A slender shaft brings up to 18.4 N m at 1,600 rpm through a robot's forearm to a bevel gear, which feeds a 25:1 reducer. It runs inside a tube of 15 mm bore, directly on the needles of three bearings for 12 mm. With the front end of the driving gear's hub as zero, that hub reaches back to -42 mm; the needle bearings lie at 62 to 76, 912 to 926 and 964.5 to 978.5 mm; a ball bearing 12 x 21 x 5 at 979 to 984 is to be bonded on; and the bevel gear, with a 12 mm bore, spans 986 to 1,001 and must have no shaft beyond 1,006. Both gears take 4 mm keys; 300 a year.

Needles run on the surface itself, so it must be hard and ground. Ready-made hardened shafting of 12 mm has that over its whole length, and I only saw it to 1,041 mm and work the ends.

Both ends get a slim taper, 1.7 mm long, so that they enter bearings and gears without scoring them. Two key seats, 2.5 mm deep, lie under the gear hubs. Counting only the 9.5 mm circle left below a seat, the peak torque gives 109 MPa. Where the ball bearing goes, the shaft is ground down to 11.95 mm over 5 mm, which leaves a film for the adhesive.

Between the first two bearings 850 mm run free. Taken as simply supported, the shaft whirls at about 2,000 rpm, above its 1,600. At the peak it winds up by 6.6°, which the reducer turns into 0.26° at the tool. A thicker shaft wouldn't fit the bearings.

The model, in FreeCAD:

```python
"""Drive shaft."""

import FreeCAD as App
import Part
from FreeCAD import Vector

FOREARM_LONG = 1016
FIT = 0.04  # comes off the key seats' corner circles, so that a short edge stays between the fillets


def span(a0, a1, b0, b1):
    return [(a0, b0), (a1, b0), (a1, b1), (a0, b1)]


SHAFT_D = 12
SHAFT_KEY = 4
KEY_LONG = {SHAFT_KEY: 12}
KEY_SUNK = 2.5
SMALL_SET_AT = 25.5
SMALL_KEY_AT = 23
SMALL_MITRE = (18, 7, SHAFT_D, 22, 30, SHAFT_KEY, SMALL_SET_AT)
TUBE_TO = FOREARM_LONG - SMALL_MITRE[4]
SHAFT_FROM, SHAFT_TO = -40, FOREARM_LONG - 15
SHAFT_KEYS = (-22, FOREARM_LONG - SMALL_KEY_AT)
SHAFT_SHIM = 2
SHAFT_SHIM_AT = TUBE_TO - SHAFT_SHIM
SHAFT_BEARING_AT = SHAFT_SHIM_AT - 5  # a ball bearing locates the shaft both ways, right behind its bevel gear; it lies clear in a recess of the tube, and so takes thrust only


def turned(profile):
    """Revolves a closed profile of (diameter, station) about the x axis."""
    points = [Vector(station, d / 2, 0) for d, station in profile]
    face = Part.Face(Part.makePolygon(points + points[:1]))
    return face.revolve(Vector(0, 0, 0), Vector(1, 0, 0), 360)


def key_floor(shaft):
    return shaft / 2 - KEY_SUNK


def key_seat(shaft, key, station):
    radius = (key - FIT) / 2
    x = (KEY_LONG[key] + 0.2) / 2 - radius
    y = key / 2 - radius
    z = key_floor(shaft)
    arcs = [
        Part.makeCircle(radius, Vector(station + i * x, j * y, z), Vector(0, 0, 1), start, start + 90)
        for i, j, start in ((1, 1, 0), (-1, 1, 90), (-1, -1, 180), (1, -1, 270))
    ]
    edges = []
    for arc, following in zip(arcs, arcs[1:] + arcs[:1]):
        edges += [arc, Part.makeLine(arc.Vertexes[-1].Point, following.Vertexes[0].Point)]
    return Part.Face(Part.Wire(edges)).extrude(Vector(0, 0, KEY_SUNK + 1))


DRIVE_SHAFT = [
    (0, SHAFT_FROM),
    (SHAFT_D - 0.9, SHAFT_FROM),
    (SHAFT_D, SHAFT_FROM + 1.7),
    (SHAFT_D, SHAFT_TO - 1.7),
    (SHAFT_D - 0.9, SHAFT_TO),
    (0, SHAFT_TO),
]
BONDED_SEAT = (SHAFT_D - 0.05, SHAFT_BEARING_AT, SHAFT_SHIM_AT)
SHAFT_KEY_SEATS = [key_seat(SHAFT_D, SHAFT_KEY, station) for station in SHAFT_KEYS]

shaft = turned(DRIVE_SHAFT)
shaft = shaft.cut(turned(span(BONDED_SEAT[0], SHAFT_D + 1, *BONDED_SEAT[1:])))
for seat in SHAFT_KEY_SEATS:
    shaft = shaft.cut(seat)

result = shaft
Part.show(result)
```
